- A strut in the protective cage over a mower's engine. It ties the cage's upper side rail to the tube across the nose, beside the engine hood.
- Datum: a point on the nose tube's axis; x to the right, y forward, z up.
- Nose tube: 25 mm diameter, runs along x through (0, 0, 0).
- Side rail: 25 mm diameter, its axis passes (34, -195, 65) in the direction (0.61, 0.74, -0.28).
- Hood: its lower edge runs from (-2, -228, 91) to (1, -16, 21). Stay below it.
- Load: the whole machine, 2400 N, resting on the strut after a roll-over.
- Outdoors, knocked by branches.
- Volume: 300 a year.

Both ends land on round tubes at awkward angles, about 81 degrees at the nose and 47 at the side rail. A straight piece of the cage's own size of tube, 25 x 1.5 in S235, needs no bending, only a saw cut and a notch at each end.

The axes are 208 mm apart. With 2400 N in the middle and the ends taken as free, the moment is 2400 x 0.208 / 4 = 125 Nm. The tube's section modulus is 614 mm³, so it sees 203 MPa, under the 235 at which it yields. A fall from speed may still bend it.

The notches are 25.4 in diameter, a loose fit on the 25 mm tubes that the weld closes. Each end stops 7 mm short of the other tube's axis. Without that the notch's ears would run out to thin points that burn away in welding. A straight line also keeps the tube under the hood's edge.

The part in CadQuery (millimetres):

```python
"""Hood rail right, drawn where it lies in the machine: the datum on the nose tube's axis is at (163, 476, 563)."""

import cadquery as cq

RIGHT = (1, 0, 0)
TUBE_D, TUBE_WALL, NOTCH_D, NOTCH_SHORT = 25, 1.5, 25.4, 7
LOOP_Z = 569
PEAK, LOOP_BEND, CORNER = (176, 256, 638), (364, -412, LOOP_Z), (323, 450, LOOP_Z)
RAIL_SETBACK, HOOD_RAIL_SHARE, HOOD_RAIL_X = 13, 0.14, 163  # the rail meets the side loop behind its mitred corner; the hood rail leaves it past the peak
NOSE_TOP = (186, 476, 563)  # where the nose tube bends down
NOTCH_REACH = 55


def between(a, b, share):
    return cq.Vector(a) + (cq.Vector(b) - cq.Vector(a)) * share


def where_y(a, b, y):
    return between(a, b, (y - a[1]) / (b[1] - a[1]))


def notch(point, way, d=NOTCH_D):
    plane = cq.Plane(origin=point - way * NOTCH_REACH, normal=way)
    return cq.Workplane(plane).circle(d / 2).extrude(2 * NOTCH_REACH)


peak = cq.Vector(PEAK)
shoulder = where_y(LOOP_BEND, CORNER, CORNER[1] - RAIL_SETBACK)
rear = between(peak, shoulder, HOOD_RAIL_SHARE)
front = cq.Vector(HOOD_RAIL_X, *NOSE_TOP[1:])

# a notched end stops short of the other tube's axis, which leaves its ears a land
way = (front - rear).normalized()
start, end = rear + way * NOTCH_SHORT, front - way * NOTCH_SHORT

result = (
    cq.Workplane(cq.Plane(origin=start, normal=way))
    .circle(TUBE_D / 2)
    .circle(TUBE_D / 2 - TUBE_WALL)
    .extrude((end - start).Length)
    .cut(notch(rear, (shoulder - peak).normalized()))
    .cut(notch(front, cq.Vector(RIGHT)))
)
```
